- Purpose: keep splashes out of a robot joint's electronics where a cable socket passes through the cover.
- Datum: the drive's axis.
- The circuit board and the inside of the cover's end face lie 5.6 mm apart, parallel.
- The cover's window is 30 mm wide. It starts 19.5 mm from the axis and runs outward through the side wall, whose inside diameter is 93 mm.
- A board screw with a 3.8 mm head stands 24 mm out and 24 mm to each side.
- A turning magnet, 15 mm across, sits on the axis and must not be touched.
- The cover comes off for service.
- No load but its own squeeze; outdoor temperatures and vibration.
- Ten in each robot, 500 a year.

The gap to close is flat and 5.6 mm high, and it follows the window on three sides. A soft collar squeezed between board and cover does this without a groove in either.

It is cut by laser from 8 mm self-adhesive closed-cell EPDM. Closing the cover squeezes it by 30% to 5.6 mm. The adhesive keeps it on the board when the cover comes off.

The collar is a U, 6 mm wide, that borders the window. Its open side faces outward, where the plug enters, and its two legs end at the cover's wall. At 13.5 mm from the axis its inner edge is 6 mm clear of the turning magnet, and its legs pass 1.1 mm inside the heads of the board screws.

The width keeps the collar upright, as no groove holds it. A strip whose top can slide sideways folds at a squeeze of about 0.82 x (width / height)². A collar 2.5 mm wide would fold at 8%, far short of the 30% it needs; at 6 mm it folds only at 46%.

The foam does not close the board's edge under the plug. That place gets a bead of silicone at assembly.

CAD program (FreeCAD, mm):

```python
"""Large lying socket seal. Drawn at its free thickness. Under a lying plug, a bead of silicone closes the board's edge."""

import FreeCAD as App
import Part
from FreeCAD import Vector

SEAL_WIDTH = 6  # foam collar between board and cover, round the socket: wide enough not to fold when squeezed

radius = 26
ways = 8


def window(height, more=0):
    """Its opening in the cover, grown by more."""
    half = 1.5 * ways + 3 + more
    near, far = radius - 6.5 - more, 100 + more
    box = Part.makeBox(2 * half, far - near, height, Vector(-half, near, 0))
    corners = [e for e in box.Edges if e.BoundBox.ZLength > height / 2]
    return box.makeFillet(2.2 + more, corners)


length = 57
motor = (74, 94, 13)  # stator: bore, outside, stack
seal_thick = 8  # squeezed by 30%
rear_seat = motor[1] + 1

seal = window(seal_thick, SEAL_WIDTH).cut(window(seal_thick))
seal = seal.common(Part.makeCylinder(rear_seat / 2 - 1, seal_thick))

result = seal.translated(Vector(0, 0, 0.2 - length))
Part.show(result)
```
